We need a seal between the two sockets of a forearm prosthesis, to keep sweat out of the battery bay. 200 a year. The outer socket has a ledge with a step cut in it. The step's floor is 3 mm wide, and its outer edge is an ellipse of about 80.7 × 80.6 mm. The inner socket has a flat bulkhead round its end that comes down over the step and stops on the ledge, 2 mm above the step's floor. Two rubber grommets for leads sit in the bulkhead; their flanges stand 0.8 mm out of its face and reach over the inner edge of the step's floor, one by 0.3 mm and the other by less than 0.1 mm. Two small screws at the far brim hold the sockets together, so the seal mustn't need much force. It has to stay in place while the inner socket is taken out and put back, and both faces are printed nylon, slightly rough.

Rough printed faces and little closing force rule out a hard rubber ring. I use closed-cell foam, which doesn't soak up sweat and follows the surface. It is 3 mm thick in a 2 mm gap, so the bulkhead squeezes it by a third, and the ledge stops the bulkhead before the foam is crushed.

The ring is 2.7 mm wide on the 3 mm floor. Its outer edge stays 0.3 mm inside the step's wall, which leaves room to lay it in by hand; its inner edge ends with the floor. Under the two grommets' flanges the innermost 0.3 mm at most is squeezed to 1.2 mm; the other 2.4 mm of width still seals on the flat face. Self-adhesive sheet holds it when the inner socket comes out. A flat ring with one thickness is simply laser cut from that sheet, with no tool to pay for.

The part in CadQuery (millimetres):

```python
"""Bulkhead gasket. Closed-cell foam in a rebate of the ledge. The bulkhead squeezes it by a third as it seats, and so shuts the battery bay.
The origin is on the wrist's axis; the ring's middle lies 4 mm from it along X."""

import cadquery as cq

SEAM = 0.15
LEDGE, LEDGE_SEAT = 5, 2
GASKET_T = 3
RIM_CENTER = 4.0035
RIM_SIZE = (80.755, 80.632)  # the rebate's outline in the socket

gasket = cq.Workplane("XY").center(RIM_CENTER, 0)
for inward in (2 * SEAM, LEDGE - LEDGE_SEAT):
    gasket = gasket.ellipse(RIM_SIZE[0] / 2 - inward, RIM_SIZE[1] / 2 - inward)

result = gasket.extrude(GASKET_T)
```
